Two walls of a pool robot's dirt basket carry a fine pleated filter. This frame holds the cloth, and owners take it out to rinse it, without tools.

Datum: centre of the window on the wall's inner face; x along the wall, y up, z into the basket, in mm.

- Window: 140 × 123, with crossed bars. Water flows outward with up to 4 kPa, and none may pass round the cloth.
- Cloth: polyester, 140 × 123, pleats 7.2 high over their rounded folds (9.5 to the sharp corners), to be joined all round.
- Foot: a ledge at y = -73.5, with a lip 2.5 high that stands 3.3 from the wall.
- Side guides: 146.4 apart.
- Top: the rim's underside at y = 71.5. Lips 3.2 from the wall come down to y = 66.5, for x within ±60.
- It must stay down in use and come out when pushed up 2.8 by hand.
- Chlorinated water.
- 120,000 a year.

The frame is a flat flange with a tray round the pleats. The flange is 146 × 142 mm and 2.9 mm thick, so it fits behind the lips at top and foot. The stream presses it on the wall with 0.004 × 140 × 123 = 69 N, and this closes the joint without a seal. The tray's walls stand 8 mm into the basket and hold the cloth on all four sides, where the frame is melted into it.

Two springy fingers on the top edge reach up to the rim and hold the frame down. Each is 22 mm long and 1.8 mm thick. They rise from the root at a slope of 2.75 / 20 = 0.1375, so the rim bears on their tips first, and nearer the root as they flatten. The foot clears its lip after 2.4 mm, with 0.4 mm left between flange and rim. The rim then bears 3 × 0.4 / 0.1375 = 8.7 mm from the root, and the pair gives 2 × 2 × 1,400 × 1.41 × 0.1375 / 8.7² = 14 N, still an easy push by hand. The last 0.4 mm is much stiffer, but isn't needed. Notches below leave them room to bend.

PP stands the chlorine and the repeated bending. With no undercut, a plain two-plate injection mould makes it.

The part in build123d (millimetres):

```python
"""Long filter frame. A tray that is sealed all round the pleats; the stream presses its flange on the basket's wall, where z = 0 lies."""

import math
from build123d import *

DRAFT = 1
BASKET_Z = 32.5
BASKET_TOP = 180
WINDOW_Z = (47, 170)
WINDOW_LONG = 140
FILTER_T = 2.9
FILTER_LIFT = 2.8
FINGER_L, FINGER_T = 22, 1.8  # two springy fingers on its top edge reach the rim, and let the foot clear its lip at about 14 N
TRAY = 8


def tan(degrees):
    return math.tan(math.radians(degrees))


def spot(axis, u, v, w):
    """The point (u, v) of a sketch that lies square to an axis, at w along it."""
    return Vector({"x": (w, u, v), "y": (u, w, v), "z": (u, v, w)}[axis])


def both(half):
    """A whole outline from its right half. A corner on the middle line stays only if the outline turns there."""
    middle = [k for k, other in ((0, 1), (-1, -2)) if half[k][1] != half[other][1]]
    right = [half[0] + (300,)] * (0 in middle) + half[1:-1] + [half[-1] + (300,)] * (-1 in middle)
    return right + [(-p[0], *p[1:]) for p in half[-2:0:-1]]


def rect(u0, u1, v0, v1, radius=0):
    return [(u0, v0, radius), (u1, v0, radius), (u1, v1, radius), (u0, v1, radius)]


def outline(axis, corners, at, inset=0.0):
    """A closed sketch of lines and corner radii, drawn in by inset."""
    points = [Vector(c[0], c[1]) for c in corners]
    turn = math.copysign(1, sum(a.cross(b).Z for a, b in zip(points, points[1:] + points[:1])))
    bends = []
    for k, corner in enumerate(corners):
        come, go = (points[k] - points[k - 1]).normalized(), (points[(k + 1) % len(points)] - points[k]).normalized()
        normals = Vector(-come.Y - go.Y, come.X + go.X) * turn
        tip, convex = points[k] + normals * (inset / (1 + come.dot(go))), math.copysign(1, come.cross(go).Z * turn)
        radius = max(corner[2] - convex * inset, 0.3) if len(corner) > 2 and corner[2] else 0
        half = math.acos(min(come.dot(go), 1)) / 2
        crest = tip + normals.normalized() * (convex * radius * (1 / math.cos(half) - 1))
        bends.append([spot(axis, p.X, p.Y, at) for p in (tip - come * (radius * math.tan(half)), crest, tip + go * (radius * math.tan(half)))])
    edges = []
    for k, (bend, following) in enumerate(zip(bends, bends[1:] + bends[:1])):
        assert (following[0] - bend[2]).dot(spot(axis, *tuple(points[(k + 1) % len(points)] - points[k])[:2], 0)) > 0, f"radii overlap after {corners[k]}"
        if (bend[0] - bend[2]).length > 1e-6:
            edges.append(Edge.make_three_point_arc(*bend))
        edges.append(Edge.make_line(bend[2], following[0]))
    return Wire(edges)


def prism(axis, corners, start, end, draft=0.0, inset=0.0):
    """An outline extruded along an axis from start to end; it narrows on the way by the draft."""
    first = outline(axis, corners, start, inset)
    if not draft:
        return Solid.extrude(Face(first), spot(axis, 0, 0, end - start))
    return Solid.make_loft([first, outline(axis, corners, end, inset + abs(end - start) * tan(draft))], ruled=True)


def cut(*shapes):
    add(list(shapes), mode=Mode.SUBTRACT)


def filter_size(wide):
    return wide + 6, BASKET_Z + 2.6 - sum(WINDOW_Z) / 2, BASKET_TOP - FILTER_LIFT - sum(WINDOW_Z) / 2


def filter_outline(wide):
    """A panel's edge, with its two fingers over their notches."""
    across, low, high = filter_size(wide)
    tip, top = wide / 2 - 8, high + FILTER_LIFT - 0.05
    root, notch = tip - FINGER_L, high - FINGER_T - 1.2
    return both([(0, low), (across / 2, low, 2), (across / 2, high, 2), (tip + 2, high), (tip + 2, notch), (root, notch, 0.5), (root, high - FINGER_T, 0.5), (tip, top - FINGER_T), (tip, top), (tip - 2, top), (root, high), (0, high)])


def long_window():
    half = (WINDOW_Z[1] - WINDOW_Z[0]) / 2
    return rect(-WINDOW_LONG / 2, WINDOW_LONG / 2, -half, half)


with BuildPart() as tray:
    add(prism("z", filter_outline(WINDOW_LONG), 0, FILTER_T))
    add(prism("z", long_window(), 1, TRAY, DRAFT, -1.9))
    cut(prism("z", long_window(), -0.5, TRAY + 0.5, -0.5, 0.04))

result = tray.part
```
